A tilt gearmotor is kept from turning by a plate with two rubber bushes, 270 mm apart. Each bush needs a rigid post, which also serves as an end stop for a swinging lever. Heights are in mm above the base plate.

- Base plate: stainless, 15 thick, tapped M12; its edge is 25 from the post's axis. One M12 class 8.8 screw, 33 kN, holds bush and post.
- Bush: steel inner sleeve 12.2 inside and 18 outside, from 89.5 to 117.5; middle at 103.5.
- Rubber buffer: 26 inside, 40 outside, 24 long, ending at 100.5.
- Lever: 8 thick, at 80.5 to 88.5; it strikes the buffer and must touch nothing else.
- Sideways load: 2.8 kN at the bush. When the drive stalls on the stop, the lever adds 5.4 kN the opposite way.
- Dry cabinet. 400 a year.

The post must not rock under 2,800 N × 103.5 mm = 290 N m, held by one screw. What counts is how far out it stands. The foot is 44 mm across, hollowed 36 mm wide and 1 mm deep, so only the rim bears. The joint then stays shut up to 33 kN × 9.3 mm = 307 N m. A full face would start to open near 200.

The foot's thick part ends at 76.5. That carries the 24 mm buffer and passes 4 mm under the lever. Above it the post is 26 mm across, fills the buffer behind the lever's path and ends at 89.5 under the bush. At the step on top of the foot, bending is about 47 MPa.

Mild steel is enough, zinc-plated for the dry cabinet. The part is round throughout, so it is turned from bar. A 13 mm bore guides the M12 screw closely and leaves a broad seat for the bush's sleeve.

CAD program (OpenSCAD, mm):

```openscad
// Stop post.

$fn = 96;

SHEET = 1.5;
BAY = 355;

WALL_X = BAY + SHEET;  // from the machine's middle to the base plate's back
PLATE_T = 15;
WORM_090_WIDTH = 130;
WORM_090_SHAFT = 140;
TRUNNION_X = 300;
SHOULDER_Z = 128;
LEVER_HUB_L = 45;
REDUCER_X = -(TRUNNION_X + SHOULDER_Z + LEVER_HUB_L + WORM_090_SHAFT / 2);
TORQUE_T = 6;
TORQUE_X = REDUCER_X + WORM_090_WIDTH / 2;  // outer face of the plate that holds the bushes
TORQUE_Z = -WALL_X - PLATE_T - TORQUE_X - TORQUE_T;  // height of that plate's near face over the base plate
BUSH_L = 28;
STOP_POST_L = TORQUE_Z + (TORQUE_T - BUSH_L) / 2;
BUFFER_L = 24;
STOP_FOOT = 44;
STOP_RELIEF = 36;
STOP_RELIEF_DEEP = 1;
STOP_BORE = 13;
STOP_BEVEL = 0.3;
STOP_NECK = 26;
STOP_SHOULDER_Z = TORQUE_Z - BUFFER_L;

// The half section of the post about z, with lead-in chamfers on every shaft end, bore and shoulder.
module turned_section() {
    b = STOP_BEVEL;
    polygon([
        // outside, upwards
        [STOP_FOOT / 2 - b, 0],
        [STOP_FOOT / 2, b],
        [STOP_FOOT / 2, STOP_SHOULDER_Z - b],
        [STOP_FOOT / 2 - b, STOP_SHOULDER_Z],
        [STOP_NECK / 2, STOP_SHOULDER_Z],
        [STOP_NECK / 2, STOP_POST_L - b],
        [STOP_NECK / 2 - b, STOP_POST_L],
        // bore and relief, downwards
        [STOP_BORE / 2 + b, STOP_POST_L],
        [STOP_BORE / 2, STOP_POST_L - b],
        [STOP_BORE / 2, STOP_RELIEF_DEEP + b],
        [STOP_BORE / 2 + b, STOP_RELIEF_DEEP],
        [STOP_RELIEF / 2, STOP_RELIEF_DEEP],
        [STOP_RELIEF / 2, b],
        [STOP_RELIEF / 2 + b, 0],
    ]);
}

rotate_extrude()
    turned_section();
```
